A cover on the front of a vacuum pump's oil casing closes the room that holds the mist cartridge. This part seals the cover to the casing.

Take the cover's centre as datum, seen from the front:
- Four M6 screws stand at ±39 mm across and ±48 mm up and down.
- The casing's mouth is 70 × 64 mm with 16 mm corners, centred 14 mm above datum. It must stay open.
- The cover is 96 × 114 mm with 10 mm corners. It has a 5 mm rim and two 5 mm cross ribs, centred 37 mm above and below datum; the upper one crosses the mouth.
- A 12 mm plug recess, 52 mm below datum, breaks the casing's face under the lower rim.

Tightened, the faces stand 0.9 mm apart. Inside are oil mist at about 75 °C and up to 0.6 bar. We need 3,000 a year.

The joint must hold 0.6 bar of oily gas, although a plug recess interrupts the face under the cover's lower rim.

- **Sheet:** aramid paper bound with nitrile rubber, 1 mm thick, cut with a steel-rule die. It stands warm oil and settles only 0.1 mm to fill the 0.9 mm gap.
- **Outline:** 96 × 114 mm with 10 mm corners, so the cover's whole rim bears on it.
- **Window:** the size of the mouth. It leaves 13 mm of sheet at each side and 11 mm above.
- **Lower part:** 39 mm high, with no window. Gas could escape through the recess under the rim, so the lower rib has to seal above it and needs sheet to press on.
- **Holes:** 6.6 mm, which clears the M6 screws by 0.3 mm all round. They leave 5.3 mm to the rounded corners.

The window is off centre, so the gasket has a right way up. Upside down, it would visibly cover the top 28 mm of the mouth.

The model, in OpenSCAD:

```openscad
// Cover gasket.

$fn = 96;

GASKET = 1;
FILTER_Z = 68;
MOUTH_SIZE = [70, 64];
MOUTH_R = 16;
LID_SIZE = [96, 114];
LID_Z = 54;
LID_R = 10;
LID_SCREWS = [for (x = [-39, 39], z = [-48, 48]) [x, z]];
LID_SCREW_D = 6.6;

module rounded_rectangle(size, r) {
    offset(r = r)
        square([size[0] - 2 * r, size[1] - 2 * r], center = true);
}

module gasket(thick, size, r, window, window_at, window_r, places, d) {
    linear_extrude(height = thick)
        difference() {
            rounded_rectangle(size, r);
            translate(window_at)
                rounded_rectangle(window, window_r);
            for (place = places)
                translate(place)
                    circle(d = d);
        }
}

gasket(GASKET, LID_SIZE, LID_R, MOUTH_SIZE, [0, FILTER_Z - LID_Z], MOUTH_R, LID_SCREWS, LID_SCREW_D);
```
